A self-driving sign stands on four swivel castors that reach up through its floor plate. This part carries one castor above the plate.

Datum: top of the floor plate, on the castor's swivel axis.

- The floor plate is 5 mm mild steel with a round opening of 124 mm. The wheel swings through it in a full turn, so keep that circle clear below the castor's top plate.
- The castor's top plate, 77 x 67 mm, bears upward on this part at a height of 33 mm.
- Four M8 screws at 61.5 x 51.5 mm come from below. Nobody can hold a nut above once the robot is built.
- Load: half the robot's 1,150 N, upward, up to 30 mm off the axis as the wheel trails.
- Indoor use, permanently fixed to the plate.
- 480 a year.

The castor needs a bridge over a 124 mm hole, open underneath. A strip of 5 mm S235, laser cut and bent twice into a channel, does that in one piece and welds straight to the floor plate. The legs are 134 mm apart inside, which leaves 5 mm of plate between the opening and each leg. The underside lies at 33 mm, and the 72 mm width covers the castor's 67 mm plate.

With the wheel trailing towards one leg, that leg carries 575 x 99.5 / 139 = 412 N. Its middle is 38.75 mm from the near holes, so the top bends with 16 N m. Across the holes, (72 - 21) x 5² / 6 = 212 mm³ is left, giving 75 MPa, well under the steel's 235 MPa.

The four holes are 10.5 mm, to take the pilots of M8 weld nuts on top. The screws can then be driven from below with nothing to hold.

The model, in build123d:

```python
"""Castor bracket.

z = 0 is the ground under the castor's swivel axis; the top of the floor plate, the brief's datum, is at FLOOR_Z = 67.
"""

from build123d import *

SKIRT_Z = 62
PLATE_T = 5
FLOOR_Z = SKIRT_Z + PLATE_T
CASTOR_H = 100
CASTOR_PLATE = (77, 67, 2.5)
CASTOR_HOLES = (61.5, 51.5)
BRACKET_SPAN = 134
WELD_NUT_HOLE = 10.5
UNDER = (Align.CENTER, Align.CENTER, Align.MAX)


def grid(dx, dy, at=(0, 0)):
    return [(at[0] + i * dx / 2, at[1] + j * dy / 2) for i in (-1, 1) for j in (-1, 1)]


def drilled(places, d, depth):
    with Locations(*places):
        Cylinder(d / 2, depth, align=UNDER, mode=Mode.SUBTRACT)


def folded(points, t):
    """The section of a sheet whose middle follows the points, bent at one thickness inside."""
    with BuildSketch() as section:
        with BuildLine():
            FilletPolyline(*points, radius=1.5 * t)
        trace(line_width=t)
    return section.sketch


x, top = (BRACKET_SPAN + PLATE_T) / 2, CASTOR_H + PLATE_T / 2
with BuildPart() as bracket:
    with BuildSketch(Plane.XZ):
        add(folded([(-x, FLOOR_Z), (-x, top), (x, top), (x, FLOOR_Z)], PLATE_T))
    extrude(amount=CASTOR_PLATE[1] / 2 + 2.5, both=True)
    drilled([(*p, CASTOR_H + PLATE_T) for p in grid(*CASTOR_HOLES)], WELD_NUT_HOLE, PLATE_T)

result = bracket.part
```
